- A dark, glassy panel for the front of a toy robot's left shoulder. It suggests a row of three lamps but does not light up.
- Seat: a flat-bottomed recess, 1 mm deep, in a white ABS shoulder.
- Recess outline, in mm from the shoulder's pivot (x outward, y up), with corner radii: (4.7, 17.9) R5.5; (20, 17.9) R6; (15.4, -1.5) R14; (11.6, -8.7) R2.6; (6.8, -8.7) R2.6; (4.9, 1) R20. The walls stand 0.08 mm outside this line and lean outward by 1°.
- It may stand up to 3 mm above the shoulder's face.
- It carries no load but fingers and knocks, and must not come off in a child's hand.
- Indoors, handled daily; 100,000 a year.

The look asks for depth and gloss, so the panel is smoked polycarbonate from a polished cavity. It also takes knocks without splintering. It is cemented into the recess.

The outline follows the recess. The panel is 2.6 mm thick and stands 1.6 mm above the shoulder. Its top edge is bevelled by about 0.9 mm, which leaves a fingernail little to pull on.

Solid, it would sink as it cooled and show that through the gloss. The back is hollowed to leave a 1.4 mm front, and a rim 1.4 mm wide stands on the recess's floor and takes the cement. The gate sits on that rim, where the shoulder hides it. The rim's foot lies on the floor and its side is only 0.08 mm from the recess's wall, so a stub on either would keep the panel from seating. The gate therefore enters a notch in the rim's straight side next to the pivot, 3 mm long, 0.8 mm high from the foot and 0.5 mm deep from the outer side, and its stub is trimmed to end inside it. The notch stops 0.2 mm below the shoulder's face and leaves 0.9 mm of the rim's width.

Three round lenses of 8.2, 6.6 and 4.8 mm, shrinking downward with the outline, rise 0.65 mm from the face. They are moulded in one with it, so there is nothing small to come loose.

CAD program (CadQuery, mm):

```python
"""Left shoulder insert."""

import math
import cadquery as cq

DRAFT = 1
INSERT = [(4.7, 17.9, 5.5), (20, 17.9, 6), (15.4, -1.5, 14), (11.6, -8.7, 2.6), (6.8, -8.7, 2.6), (4.9, 1, 20)]
INSERT_FLOOR, INSERT_T = 15, 2.6
INSERT_EYES = [(12, 12.2, 8.2), (11.2, 4, 6.6), (10, -3, 4.8)]
GATE_NOTCH, GATE_NOTCH_H = [(4, 8.5), (5.3, 8.5), (5.3, 11.5), (4, 11.5)], 0.8  # 0.5 deep in the rim's side next to the pivot: the gate's stub ends inside it


def outline(work, points, inset=0.0):
    """A closed wire on a workplane through corners (x, y) or (x, y, radius), moved inward by inset."""
    spots = [cq.Vector(p[0], p[1], 0) for p in points]
    turn = math.copysign(1, sum(a.x * b.y - a.y * b.x for a, b in zip(spots, spots[1:] + spots[:1])))
    corners = []
    for k, p in enumerate(points):
        come, go = (spots[k] - spots[k - 1]).normalized(), (spots[(k + 1) % len(spots)] - spots[k]).normalized()
        left = cq.Vector(-come.y - go.y, come.x + go.x, 0) * (1 / (1 + come.dot(go)))
        at, bend = spots[k] + left * (inset * turn), math.copysign(1, come.cross(go).z)
        if len(p) < 3 or not p[2]:
            corners.append([at])
            continue
        r = max(p[2] - inset * turn * bend, 0.2)
        run, centre = r * math.sqrt(left.dot(left) - 1), at + left * (r * bend)
        corners.append([at - come * run, centre - left.normalized() * (r * bend), at + go * run])
    work = work.moveTo(corners[0][0].x, corners[0][0].y)
    for k, corner in enumerate(corners):
        if k:
            work = work.lineTo(corner[0].x, corner[0].y)
        if len(corner) > 1:
            work = work.threePointArc(corner[1], corner[2])
    return work.close()


def taper(length, draft=DRAFT):
    return abs(length) * math.tan(math.radians(draft))


def stack(*levels):
    """A faceted solid through levels (corners, inset, z)."""
    wires = [outline(cq.Workplane("XY", origin=(0, 0, z)), points, inset).val() for points, inset, z in levels]
    return cq.Workplane(obj=cq.Solid.makeLoft(wires, True))


def prism(points, z0, z1, draft=DRAFT, inset=0.0):
    """The outline at z0, narrowing toward z1 by the draft; a negative draft widens it."""
    return stack((points, inset, z0), (points, inset + taper(z1 - z0, draft), z1))


def turned(profile, x=0, y=0):
    """A profile of corners (r, z) or (r, z, radius), revolved about the upright axis at x, y."""
    return outline(cq.Workplane("XZ", origin=(x, y, 0)), profile).revolve(360, (0, 0, 0), (0, 1, 0))


top = INSERT_FLOOR + INSERT_T
panel = stack((INSERT, 0, INSERT_FLOOR), (INSERT, 0.05, top - 1), (INSERT, 0.9, top))
for x, y, d in INSERT_EYES:
    panel = panel.union(turned([(0, top - 0.5), (d / 2, top - 0.5), (d / 2 - 0.1, top + 0.25, 0.3), (d / 4, top + 0.65, d / 2), (0, top + 0.65)], x, y))
panel = panel.cut(prism(INSERT, INSERT_FLOOR, top - 1.4, 5, 1.4))
panel = panel.cut(prism(GATE_NOTCH, INSERT_FLOOR - 0.1, INSERT_FLOOR + GATE_NOTCH_H))

result = panel
```
